A hot-air preheater for circuit boards is an open-topped stainless steel box, 320 x 506 mm inside, with a 20 mm layer of soft fibre board on its floor. A blower wheel of 140 mm spins in the middle, its lower face 4 mm above the fibre, on a 12 mm shaft that comes up through the floor. Design the part that shields the fibre from the wheel's blast and from dripping flux. The air reaches 200 °C. A divider plate stands on the part with two feet, each 16 mm wide and 250 long, along the box's short walls, and presses it down. It goes in from above, before the wheel. 240 a year.

Only 4 mm lie between fibre and wheel, so the shield has to be thin and flat. A 1 mm sheet leaves 3 mm under the wheel. The fibre supports it over nearly its whole area and the divider's feet hold down both ends, so it needs no folds and no screws.

Stainless 304 takes 200 °C and flux without a coating. It is also the metal of the box, but the two don't grow alike: the sheet lies in the hot air, while the box's floor stays cool under the fibre.

The sheet measures 318 x 504 mm. That is 1 mm short of each wall: it drops in by hand, and has room to grow. From 20 to 200 °C its length grows by 504 x 180 x 0.0000165 = 1.5 mm, and the box leaves it 2 mm in all, so it stays free even with the box still cool. A sheet only 0.3 mm short of each wall would lack up to 0.9 mm, and could jam between the walls and bow up into the wheel. The price is a wider gap for flux to run through: up to 2 mm along one wall, when the sheet lies against the opposite one.

A 16 mm hole clears the 12 mm shaft by 2 mm all round, and still by 0.6 mm when the sheet lies in a corner of the box. A 14 mm hole would let the sheet touch the shaft there. Laser cutting finishes the piece in one step.

The part in FreeCAD (millimetres):

```python
"""Heater liner. Keeps the wheel's blast and dripping flux off the lagging. The divider's feet hold it down."""

import FreeCAD as App
import Part
from FreeCAD import Vector

SHEET = 2
HEATER = (324, 510, 140)

HEATER_LINER = 1
PLAY = 1  # at each wall: the hot sheet grows 1.5 in length, while the box's floor stays cool

width = HEATER[0] - 2 * SHEET - 2 * PLAY
length = HEATER[1] - 2 * SHEET - 2 * PLAY

sheet = Part.makeBox(width, length, HEATER_LINER, Vector(-width / 2, -length / 2, 0))
sheet = sheet.cut(Part.makeCylinder(16 / 2, HEATER_LINER))  # clears the shaft wherever the sheet lies

result = sheet
Part.show(result)
```
